We need the trim round the only push button of a hand-held drone; it covers the edge of the hole in the shell and keeps a light ring from coming out forwards. The shell offers a flat seat 22 mm across with a 17.1 mm hole, at least 2.1 mm deep. Measured from that seat, the light ring is 14 mm across and stands 2.9 mm proud, with a 16.1 mm flange whose front face lies 2 mm below; the button inside the ring stands 3 mm proud and sinks 0.65 mm. Thumbs, sweat and rucksack wear are its daily load, it should look like polished metal, and the yearly number is 20,000.

Polished looks without a metal part point to plating-grade ABS, injection moulded and chrome plated.

A spigot of 16.9 mm enters the 17.1 mm hole and leaves room for glue. It is 2 mm long, so its end meets the light ring's flange and stays within the 2.1 mm wall. A lead-in of 0.3 mm helps it into the hole.

The flange is 20.6 mm across and covers the hole's edge, with a margin of 0.7 mm to the edge of the seat. From a 0.6 mm rim it slopes up to 15.6 mm across at 2.7 mm high. The button thus stands 0.3 mm above the bezel at rest and sinks 0.35 mm below it when pressed, so the thumb feels the stroke.

The bore runs from 14.24 mm at the back to 14.14 mm at the front, which clears the 14 mm ring.

CAD program (FreeCAD, mm):

```python
"""Bezel."""

import FreeCAD as App
import Part
from FreeCAD import Vector

LEAD_IN = 0.3
SEAT_BORE = 17
BEZEL_D, BEZEL_TOP_D, BEZEL_H, BEZEL_SPIGOT = 20.6, 15.6, 2.7, 2
RING_D = 14


def turned(points):
    """Revolves a half section of (radius, z) about the z axis."""
    outline = Part.makePolygon([Vector(r, 0, z) for r, z in points + points[:1]])
    return Part.Face(outline).revolve(Vector(0, 0, 0), Vector(0, 0, 1), 360)


spigot = SEAT_BORE / 2 - 0.05
bezel = turned([(RING_D / 2 + 0.12, -BEZEL_SPIGOT), (spigot - LEAD_IN, -BEZEL_SPIGOT), (spigot, LEAD_IN - BEZEL_SPIGOT), (spigot, 0), (BEZEL_D / 2, 0), (BEZEL_D / 2, 0.6),
                (BEZEL_TOP_D / 2, BEZEL_H), (RING_D / 2 + 0.07, BEZEL_H)])

result = bezel
Part.show(result)
```
